Each suspension arm at the front of a small vehicle swings on two rubber bushes, and each bush needs a housing at the end of a 22 mm tube that arrives 28° off square to the pivot's axis. The bush has a steel shell 24 mm in diameter and 28 mm long, which is pressed in, around a core 30 mm long; the bracket that holds the core has its ears 30.5 mm apart and its back 20 mm from the pivot's axis. A kerb knock loads the housing with 2.6 kN across its axis, the two housings of an arm must line up, and 400 are needed a year.

The housing is a plain ring, turned from thick S355 tube: 30 mm outside and 28 mm long, with a bore that is turned to 23.5 mm and reamed to 24 mm after welding. The length matches the bush's shell and leaves 1.25 mm to each ear of the bracket, or 1 mm once the bolt has drawn the ears onto the core, so only the core is clamped. The 15 mm radius clears the bracket's back by 5 mm.

Welding the arm's tube to one side pulls a thin ring out of round. The 3 mm wall therefore leaves metal under the weld, and the bore is reamed to H7 afterwards, in line with its twin. A bore turned to 24 mm at once would leave the reamer nothing to cut where the ring is pulled wide. At 23.5 mm it has 0.25 mm to cut on each side. The model is the ring as turned, with a wall of 3.25 mm. The knock spreads over 24 × 28 mm, which is only 3.9 MPa, so the fit and the weld decide the wall. Chamfers of 0.5 mm at all four edges of the finished ring lead the bush in and take off the burr. Those of the bore are turned 0.75 mm deep, out to 25 mm, as the reamer takes 0.25 mm of them.

The model, in build123d:

```python
"""Pivot sleeve."""

from build123d import *

SLEEVE_D, SLEEVE_BORE, SLEEVE_L = 30, 24, 28
REAMING = 0.5  # left in the bore, which is reamed to SLEEVE_BORE H7 after welding


def outline(points, plane=Plane.XY):
    """A closed sketch through (x, y) or (x, y, corner radius)."""
    points = list(points)
    if sum(a[0] * b[1] - b[0] * a[1] for a, b in zip(points, points[1:] + points[:1])) < 0:
        points.reverse()
    with BuildSketch(plane, mode=Mode.PRIVATE) as sketch:
        Polygon(*[p[:2] for p in points], align=None)
        for x, y, radius in (p for p in points if len(p) == 3):
            fillet(sketch.vertices().sort_by_distance((x, y, 0))[0], radius)
    return sketch.sketch


def oblong(x0, x1, y0, y1, radius=0):
    return [(x, y, radius) if radius else (x, y) for x, y in ((x0, y0), (x1, y0), (x1, y1), (x0, y1))]


def turned(profile, mode=Mode.ADD, plane=Plane.XY):
    """Revolves (radius, z) points about the plane's z."""
    revolve(outline(profile, Plane(plane.origin, plane.x_dir, -plane.y_dir)), Axis(plane.origin, plane.z_dir), mode=mode)


def ring(d, bore, low, high, edge=0.0):
    """A tube along z, with all four edges chamfered by edge."""
    a, b, e = bore / 2, d / 2, edge
    turned([(a + e, low), (b - e, low), (b, low + e), (b, high - e), (b - e, high), (a + e, high), (a, high - e), (a, low + e)] if e else oblong(a, b, low, high))


with BuildPart() as sleeve:
    ring(SLEEVE_D, SLEEVE_BORE - REAMING, -SLEEVE_L / 2, SLEEVE_L / 2, 0.5)
    mouth, end = SLEEVE_BORE / 2 + 0.5, SLEEVE_L / 2
    for s in (1, -1):  # deepens the bore's chamfers, so that 0.5 is left of them after reaming
        turned([(0, s * end), (mouth, s * end), (0, s * (end - mouth))], Mode.SUBTRACT)

result = sleeve.part
```
